- Lines the groove of a gripper finger, so that an oily steel tube neither turns nor gets scratched.
- The groove is a 90° vee, 4.6 mm deep, straight across a finger 24 mm wide. Two such fingers face each other, and they can close until their faces touch.
- Tubes are 5 to 6 mm in diameter and lie along the groove.
- Nothing may stand out past the finger's face or sides.
- Each finger presses with up to 110 N.
- It is a wearing part, renewed by the user's fitter.
- 300 a year, and spares.

A right-angled groove is lined by a right-angled strip. It is an extruded polyurethane (TPU) angle, cut into 24 mm lengths to match the finger. TPU is soft enough to hold a steel tube without marking it and stands oil and wear. A worn piece is peeled out and a new one glued in.

The legs are 5 mm long and 1.5 mm thick. Their outer corners then lie (5 + 1.5)/√2 = 4.6 mm from the bottom of the vee, flush with the finger's face, so the fingers can still close fully.

Inside, each leg has 3.5 mm of flat. A tube touches a right angle at its own radius from the corner, 2.5 to 3 mm here, so both sizes bear on the flats and not on the ends. With the fingers touching, the liners would hold a tube of 3.5 mm, so a 5 mm tube is gripped before the faces meet.

The part in CadQuery (millimetres):

```python
"""Finger liner."""

import cadquery as cq

FINGER = (18, 24, 20)
LINER = (5, 1.5)

leg, wall = LINER

# keeps an oily tube from turning in the jaws
liner = (
    cq.Workplane("XY", origin=(0, 0, -FINGER[1] / 2))
    .polyline([(0, 0), (leg, 0), (leg, wall), (wall, wall), (wall, leg), (0, leg)])
    .close()
    .extrude(FINGER[1])
)

result = liner
```
